- Main body of a lockable 1U server bezel; carries every other piece. 100,000 a year.
- Datum: left end, bottom edge, server's face (x, y, z in mm).
- Fits between ears 445 apart; up to 43.6 high and 40 deep. Drive handles reach z = 10 from x = 70 to 374.
- Right ear: slots behind z = 3, at y = 7.5 and 33.5, 10.5 high, 5 deep. Left ledge at z = 3: notches 5.5 high at those heights, 15 high at y = 20.5.
- Plastic grille above y = 19.5, on ten ST2.9 screws.
- Lock M12 × 1, flats 11 apart, at x = 25, y = 17.3.
- Latch bolt, 7 × 7, leaves the left end at y = 20.5, z = 2.7 to 9.7.
- Thumb pad, 4.4 × 12.5, rises 5 from y = 9.75 at x = 9.5.
- Latch cover, screwed on from below and behind.
- Lock surround, glued 1.6 deep into the sloping face around lock and pad.
- Rocker, 3 thick, turns on a 3 mm pivot at x = 14.5, y = 10. The bolt's return spring bears on a seat at x = 39, which its 2 mm wide stem passes through.
- Badge: two 3 mm posts, at x = 216 and 228, y = 13.5.
- Steel rail in the grille, 3 mm thick, at y = 38, z = 17, from x = 28.5 to 415.5; the frame keeps it from sliding out.
- Pull: 340 N at mid-length, 170 N at each end.

The frame is a long beam with many small seats, so I die-cast it in zinc: stiff, and hooks, ribs, pivot and bosses come in one shot.

- **Beam:** walls are 1.8 mm. The bottom wall is 2.6 mm in the middle, and a 1.5 mm return along the grille's window makes a channel. The rear edge rises to z = 12.5 over the handles.
- **Hooks:** two, 10 mm wide, 3 mm thick, reaching 4 mm. If one took all 170 N at mid-reach, the end wall above it would see 170 × 2.9 / 5.4 mm³ plus 9 MPa of tension, about 100 MPa; zinc yields near 200.
- **Bolt window:** 7.4 mm wide, closed behind by a sill that takes the pull.
- **Thumb slot:** 17.5 mm long, so its ends stop the pad after 5 mm.
- **Casting:** outer faces have 0.75° of draft, cores 1.5°. Screw bosses are cored to 2.6 mm. Only the bolt window and the bottom openings need slides. A flat land at mid-length takes the gate.

The model, in FreeCAD:

```python
"""Frame."""

import FreeCAD as App
import Part
from FreeCAD import Vector
from math import atan2, degrees, radians, sin, sqrt, tan

LENGTH, HEIGHT, WALL = 444, 41, 1.8  # inside one EIA-310 rack unit of 44.45
REAR, ARCH, ARCH_X = 3, 12.5, (28, 68)  # the rear edge: its z at the ends and over the drives, and where it rises
END_Z, CROWN = 19, 33.5  # z of the face, at the ends and in the middle
KNEE_X, KNEE_R = 66, 50  # where the face starts to fall toward the ends
CREASE_Y, BROW_Z = 17.5, 19.5  # the bevel runs from the crease down to the top edge
EDGE_R, INNER_R, DRAFT, CORE_DRAFT = 1.5, 0.6, 0.75, 1.5
SEAM_X, SEAM_Y, ELBOW_Y, ELBOW_R, BEND_R = 27.5, 19.5, 33.5, 5, 25  # window for the grille
HOOK_Y, HOOK_W, TAB_W, CATCH = (7.5, 33.5), 10, 5, 4  # hooks, tabs and catch suit the server maker's own ears
GATE_W, GATE_H = 50, 1.2  # a flat land where the gate is trimmed off
SPINE_T, RETURN_T, RIB, SEAT_L, LOCK_PAD_Y = 2.6, 1.5, 1.3, 25, 36
BOSS_D, PILOT_D, TAPPING_L, TIP_ROOM = 5.8, 2.6, 9.5, 0.8  # cored holes for ST2.9 in zinc
SEAM_GAP = 0.3
STRUT_X = (84, 170)
RAIL_Z = 17
LUG_Z = 25
LUG_T = 3
LUG_SCREW_Y = (7.5, 15.5)
END_SCREW = (24, 34, 14.3)
DATUM_Y = 14.5
DATUM_D = 3
BADGE_Y = 20
POST_D = 3
POST_PITCH = 12
POST_DROP = 6.5
LOCK_X, LOCK_Y = 25, 17.3
SURROUND_R, SURROUND_LEFT, SURROUND_TOP, SURROUND_SLANT, SURROUND_CORNER = 11.7, 3.4, 33.5, 18, 2.5
PROUD = 1.2
RECESS = 1.6
POCKET = 1.6
FLARE = 15
PILLOW_W = 7
HEAD_D = 15.5
BARREL_D = 12
BARREL_FLATS = 11
SLIDER_X, SLIDER_Y, PAD_W, PAD_L, LIFT = 9.5, 16, 4.4, 12.5, 5
FLANGE_Z = 14.3
PLAY, FIT = 0.2, 0.1  # a side
PIVOT, PIVOT_D, PILLAR_D, PILLAR_RIB = (14.5, 10), 3, 4.2, -55
ROCKER_T = 3
BOLT_Y = 20.5
DECK_T = 2.4
NOSE_W = 7
NOSE_H = 7
WINDOW_TAB = 14
STEM_W = 2
STEM_H = 3
SEAT_X = 39
STEM_ROOM = 1.2  # in front of the stem, so that a pull on the nose doesn't bend it
COVER_T = 1.5
COVER_Z = 7.1
COVER_SCREW = (15.2, 31)
SCREW_X, SIDE_SCREW_Z, SIDE_SCREW_D, SIDE_HEAD_D = 12.5, 12.5, 2.5, 5.6  # countersunk screw in the bottom wall
TOE_X = 20
TOE_W = 3.5
SLOPE = degrees(atan2(CROWN - END_Z, KNEE_X))
DECK_Z = COVER_Z + PLAY + DECK_T
FACET = App.Placement(Vector(0, 0, END_Z), App.Rotation(Vector(0, 1, 0), -SLOPE))
SIDE_SCREW_AT = (App.Placement(Vector(SCREW_X, 0, REAR), App.Rotation(Vector(1, 0, 0), -CORE_DRAFT))
                 * App.Placement(Vector(0, 0, SIDE_SCREW_Z - REAR), App.Rotation(Vector(1, 0, 0), 90)))
POSTS = [(LENGTH / 2 + side * POST_PITCH / 2, BADGE_Y - POST_DROP) for side in (-1, 1)]


def lean(height, angle):
    return height * tan(radians(angle))


def both_ends(points):
    """The points of the left half, then their mirror images."""
    return [*points, *((LENGTH - x, *rest) for x, *rest in reversed(points))]


def about(middle, width):
    return middle - width / 2, middle + width / 2


def polygon(points):
    """A closed outline with sharp corners."""
    return Part.makePolygon([*points, points[0]])


def rounded_polygon(corners):
    """A closed outline in the xy plane; each corner has an x, a y and a radius."""
    points = [Vector(x, y, 0) for x, y, radius in corners]
    bends = []
    for i, (x, y, radius) in enumerate(corners):
        corner = points[i]
        back = (points[i - 1] - corner).normalize()
        ahead = (points[(i + 1) % len(points)] - corner).normalize()
        half = back.getAngle(ahead) / 2
        inward = (back + ahead).normalize()
        bends.append((corner + back * (radius / tan(half)),
                      corner + inward * (radius / sin(half) - radius),
                      corner + ahead * (radius / tan(half))))
    edges = []
    for i, (start, middle, end) in enumerate(bends):
        edges.append(Part.LineSegment(bends[i - 1][2], start).toShape())
        if corners[i][2]:
            edges.append(Part.Arc(start, middle, end).toShape())
    return Part.Wire(edges)


def patch(xs, ys):
    """A rectangle between two x and two y."""
    return polygon([Vector(xs[0], ys[0], 0), Vector(xs[1], ys[0], 0), Vector(xs[1], ys[1], 0), Vector(xs[0], ys[1], 0)])


def rounded_patch(x, y, width, height, radius):
    """A rectangle about a point, with rounded corners."""
    (left, right), (low, high) = about(x, width), about(y, height)
    return rounded_polygon([(left, low, radius), (right, low, radius), (right, high, radius), (left, high, radius)])


def double_flat(radius, width):
    """A circle between two flats, which face along x."""
    x, y = width / 2, sqrt(radius ** 2 - width ** 2 / 4)
    return Part.Wire([
        Part.Arc(Vector(-x, -y, 0), Vector(0, -radius, 0), Vector(x, -y, 0)).toShape(),
        Part.LineSegment(Vector(x, -y, 0), Vector(x, y, 0)).toShape(),
        Part.Arc(Vector(x, y, 0), Vector(0, radius, 0), Vector(-x, y, 0)).toShape(),
        Part.LineSegment(Vector(-x, y, 0), Vector(-x, -y, 0)).toShape(),
    ])


def offset_sharp(outline, distance):
    """The outline moved outward, with its corners kept sharp."""
    return outline.makeOffset2D(distance, join=2).Wires[0]


def drafted(outline, height, draft, place):
    """A prism on an outline, which narrows by the draft, or widens where the draft is negative."""
    end = offset_sharp(outline, -lean(abs(height), draft))
    solid = Part.makeLoft([outline, end.translated(Vector(0, 0, height))], True)
    solid.Placement = place
    return solid


def level(z):
    return App.Placement(Vector(0, 0, z), App.Rotation())


STRUTS = [x for x, in both_ends([(x,) for x in STRUT_X])]
LUG_SCREWS = [(x, y, LUG_Z) for x in STRUTS for y in LUG_SCREW_Y]
END_SCREWS = both_ends([END_SCREW])


def bar(inset, draft, radius):
    """The bar as a solid, or the room inside it."""
    plan = polygon([Vector(x, 2 * HEIGHT, z) for x, z in both_ends(
        [(KNEE_X, CROWN), (lean(END_Z - REAR, draft), END_Z), (-lean(2 * REAR, draft), -REAR)])])
    # The bar seen from its end: top wall, bevel, crown and bottom wall
    section = polygon([Vector(-HEIGHT, y, z) for y, z in (
        (-lean(2 * REAR, draft), -REAR), (HEIGHT + lean(2 * REAR, draft), -REAR),
        (HEIGHT - lean(BROW_Z - REAR, draft), BROW_Z), (CREASE_Y, CROWN), (lean(CROWN - REAR, draft), CROWN))])
    if inset:
        plan = offset_sharp(plan, -inset)
        section = offset_sharp(section, -inset)

    def is_knee(edge):
        return edge.BoundBox.XLength < 0.1 and ARCH_X[0] < edge.CenterOfMass.x < LENGTH - ARCH_X[0]

    solid = Part.Face(plan).extrude(Vector(0, -3 * HEIGHT, 0))
    knees = [edge for edge in solid.Edges if is_knee(edge) and edge.CenterOfMass.z > CROWN - inset - 0.1]
    solid = solid.makeFillet(KNEE_R - inset, knees)
    solid = solid.common(Part.Face(section).extrude(Vector(LENGTH + 2 * HEIGHT, 0, 0))).removeSplitter()
    return solid.makeFillet(
        radius, [edge for edge in solid.Edges if edge.CenterOfMass.z > REAR and not is_knee(edge)])


def behind():
    """All that lies behind the frame's rear edge."""
    outline = polygon([Vector(x, 2 * HEIGHT, z) for x, z in both_ends(
        [(ARCH_X[1], ARCH), (ARCH_X[0], REAR), (-HEIGHT, REAR), (-HEIGHT, -HEIGHT)])])
    return Part.Face(outline).extrude(Vector(0, -3 * HEIGHT, 0))


def seam(inset):
    """The outline between frame and grille, open toward the top."""
    outline = rounded_polygon(both_ends(
        [(SEAM_X, HEIGHT + 10, 0), (SEAM_X, ELBOW_Y, ELBOW_R), (KNEE_X, SEAM_Y, BEND_R)]))
    return offset_sharp(outline, -inset)


def surround_outline(grow):
    slant = radians(SURROUND_SLANT)
    low = LOCK_Y - SURROUND_R
    tip = LOCK_X + SURROUND_R / tan(slant / 2)  # where the slant would meet the lower edge
    kink = tip - (SURROUND_TOP - low) / tan(slant)
    outline = rounded_polygon([
        (SURROUND_LEFT, low, SURROUND_CORNER),
        (tip, low, SURROUND_R),
        (kink, SURROUND_TOP, SURROUND_CORNER),
        (SURROUND_LEFT, SURROUND_TOP, SURROUND_CORNER),
    ])
    return outline.makeOffset2D(grow).Wires[0]


def pillows():
    """The frame rises through the surround beside the lock's flats, so that the nut clamps metal"""
    outline = double_flat(HEAD_D / 2 - PLAY, PILLOW_W)
    place = FACET * App.Placement(Vector(LOCK_X, LOCK_Y, PROUD - RECESS), App.Rotation())
    return drafted(outline, RECESS - PROUD - POCKET, -FLARE, place)


def frame_room():
    """The hollow back of the frame, with its ribs, bosses and lock pad"""
    def pillar(place, d, turn=0):
        """A pillar, whose seam can be turned into a rib."""
        base = Vector(*place)
        return Part.makeCone(d / 2, d / 2 + lean(CROWN, CORE_DRAFT), CROWN, base).rotated(base, Vector(0, 0, 1), turn)

    def rib(outline, z):
        return drafted(outline, CROWN, -CORE_DRAFT, level(z))

    cover_boss, shoulder = (*COVER_SCREW, COVER_Z), COVER_Z + ROCKER_T + 2 * PLAY
    room = bar(WALL, CORE_DRAFT, INNER_R)
    # A thick bottom wall and a return along the seam make the bar a channel
    room = room.cut(rib(patch((STRUTS[0], STRUTS[-1]), (0, SPINE_T)), REAR))
    corner = Vector(LENGTH / 2, SPINE_T, CROWN)
    spine_root = min((edge for edge in room.Edges if not edge.Degenerated),
                     key=lambda edge: (edge.CenterOfMass - corner).Length)
    room = room.makeFillet(INNER_R, [spine_root])
    room = room.cut(drafted(seam(-RETURN_T), CROWN - LUG_Z, -CORE_DRAFT, level(LUG_Z)))
    for x in STRUTS:  # the bosses for the grille are tied to the walls by ribs
        room = room.cut(rib(patch(about(x, RIB), (0, LUG_SCREW_Y[1])), LUG_Z + 1))
    x, y, z = END_SCREW
    for xs in ((x, x + RIB), (LENGTH - x - RIB, LENGTH - x)):
        room = room.cut(rib(patch(xs, (y, HEIGHT)), z + 0.5))  # these also stop the rail
    for place in LUG_SCREWS:
        room = room.cut(pillar(place, BOSS_D, 90))
    for place in (*END_SCREWS, cover_boss):
        room = room.cut(pillar(place, BOSS_D))
    for x in STRUTS:
        roots = [edge for edge in room.Edges
                 if abs(edge.CenterOfMass.x - x) < BOSS_D and LUG_Z + 1.5 < edge.CenterOfMass.z < CROWN
                 and edge.BoundBox.XLength < 2 * BOSS_D and edge.BoundBox.ZLength < 0.01]
        room = room.makeFillet(0.4, roots)
    room = room.cut(pillar((LENGTH / 2, DATUM_Y, RAIL_Z - 0.5), DATUM_D))
    # pad under the pocket, run into walls and spring seat
    pad = polygon([Vector(0, 0, 0), Vector(SEAT_X + RIB, 0, 0), Vector(SEAT_X + RIB, SEAT_L, 0),
                   Vector(END_SCREW[0], LOCK_PAD_Y, 0), Vector(0, LOCK_PAD_Y, 0)])
    room = room.cut(drafted(pad, -POCKET - WALL / 2, FLARE, FACET * level(-WALL / 2)))
    room = room.cut(pillar((*PIVOT, shoulder), PILLAR_D, PILLAR_RIB))
    room = room.cut(drafted(
        patch((0, 2 * PIVOT[1]), about(0, RIB)), CROWN, -CORE_DRAFT,
        App.Placement(Vector(*PIVOT, shoulder), App.Rotation(Vector(0, 0, 1), PILLAR_RIB))))
    pivot_l = ROCKER_T + 2 * PLAY  # the rocker's pivot
    room = room.cut(Part.makeCone(
        PIVOT_D / 2 - lean(ROCKER_T, DRAFT), PIVOT_D / 2, pivot_l, Vector(*PIVOT, shoulder - pivot_l)))
    x, y = COVER_SCREW  # this rib holds the bolt down, against a pull on its nose
    room = room.cut(rib(patch(about(x - RIB, RIB), (BOLT_Y + NOSE_W / 2 + 0.5, y)), DECK_Z + FIT))
    room = room.cut(rib(patch((SEAT_X, SEAT_X + RIB), (0, SEAT_L)), COVER_Z))  # the spring's seat
    notch = patch(about(SEAT_X, 4 * RIB), about(BOLT_Y, STEM_W + 2 * FIT))  # its notch guides the stem
    room = room.fuse(drafted(notch, -COVER_Z, -CORE_DRAFT, level(DECK_Z + STEM_H / 2 + STEM_ROOM)))
    for places, grip in ((LUG_SCREWS + END_SCREWS, LUG_T), ([cover_boss], COVER_T)):
        for place in places:
            room = room.fuse(Part.makeCone(
                PILOT_D / 2 + 0.05, PILOT_D / 2 - 0.05, TAPPING_L - grip + TIP_ROOM, Vector(*place)))
    return room


def bolt_window():
    """The opening in the left end wall, which guides the bolt and takes the pull on it"""
    outline = rounded_patch(BOLT_Y, DECK_Z + FIT / 2 - NOSE_H / 2, NOSE_W + 2 * PLAY, NOSE_H + PLAY + FIT, 0.3)
    # x, y and z of the outline turn to y, z and x
    place = App.Placement(Vector(WALL + 0.5, 0, 0), App.Rotation(Vector(1, 1, 1), 120))
    return drafted(outline, -2 * WALL, -CORE_DRAFT, place)


def side_screw_hole():
    """The countersunk hole in the bottom wall, which holds the latch cover."""
    sink, depth = SIDE_HEAD_D / 2 - 0.5, WALL + 0.5
    hole = Part.makeCylinder(SIDE_HEAD_D / 2, WALL).fuse([
        Part.makeCone(0.5, SIDE_HEAD_D / 2, sink, Vector(0, 0, -sink)),
        Part.makeCone(SIDE_SCREW_D / 2 + 0.15, SIDE_SCREW_D / 2 + 0.3, depth, Vector(0, 0, -depth)),
    ])
    hole.Placement = SIDE_SCREW_AT
    return hole


def toe_slot():
    """The slot in the bottom wall, which holds the latch cover."""
    outline = rounded_patch(TOE_X, COVER_Z - COVER_T / 2, TOE_W + 4 * PLAY, COVER_T + 2 * PLAY, 0.4)
    place = App.Placement(Vector(0, WALL + 0.5, 0), App.Rotation(Vector(1, 0, 0), 90))
    return drafted(outline, 2 * WALL, -CORE_DRAFT, place)


def grille_window():
    """The window for the grille: it follows the seam at the return's edge, and widens toward the front."""
    return drafted(seam(lean(LUG_Z, DRAFT)), CROWN + 1, -DRAFT, level(0))


def wall_reliefs():
    """The top wall's ends lean back, to let the grille in from behind"""
    return [drafted(patch(about(x, 5), about(y, 8)), RAIL_Z - REAR, 5, level(REAR))
            for x, y in both_ends([(SEAM_X + 0.5, HEIGHT - 1)])]


frame = bar(0, DRAFT, EDGE_R).cut(behind()).cut(frame_room()).cut(grille_window())
for relief in wall_reliefs():
    frame = frame.cut(relief)

# gate land
frame = frame.fuse(Part.makeBox(GATE_W, WALL / 2, GATE_H, Vector((LENGTH - GATE_W) / 2, 0, ARCH)))

# pocket for the surround
frame = frame.cut(drafted(surround_outline(SEAM_GAP), -POCKET, FLARE, FACET))
frame = frame.fuse(pillows())

# double-flat hole for the M12 x 1 lock, which stands aslant in it
barrel_x = FACET.multVec(Vector(LOCK_X, 0, -POCKET - WALL / 2)).x
barrel = double_flat(BARREL_D / 2 + PLAY + FIT, BARREL_FLATS)
frame = frame.cut(drafted(
    barrel, CROWN, -DRAFT, App.Placement(Vector(barrel_x, LOCK_Y, FLANGE_Z), App.Rotation(Vector(0, 0, 1), 90))))
# its ends stop the slider
slot = rounded_patch(SLIDER_X, SLIDER_Y + LIFT / 2, PAD_W + 2 * FIT, PAD_L + LIFT, 0.5)
frame = frame.cut(drafted(slot, CROWN, -DRAFT, level(FLANGE_Z)))

for x, y in POSTS:  # holes for the badge's posts
    frame = frame.cut(Part.makeCone(POST_D / 2 + FIT, POST_D / 2 + PLAY, WALL, Vector(x, y, CROWN - WALL)))

# locating tabs at the left, hooks at the right
for y, width in ((BOLT_Y, WINDOW_TAB), *((y, TAB_W) for y in HOOK_Y)):
    tab = drafted(patch((0, WALL), about(y, width)), -REAR, 3, level(REAR))
    tips = [edge for edge in tab.Edges if edge.CenterOfMass.z < 0.01 and edge.BoundBox.YLength < 0.01]
    frame = frame.fuse(tab.makeChamfer(1, tips))
for y in HOOK_Y:
    hook = drafted(patch((LENGTH - WALL, LENGTH + CATCH), about(y, HOOK_W)), -REAR, 3, level(REAR))
    tips = [edge for edge in hook.Edges
            if edge.CenterOfMass.z < 0.01 and edge.CenterOfMass.x > LENGTH + CATCH - 1]
    frame = frame.fuse(hook.makeChamfer(CATCH / 2, tips))

frame = frame.cut(bolt_window()).cut(side_screw_hole()).cut(toe_slot())

result = frame.removeSplitter()
Part.show(result)
```
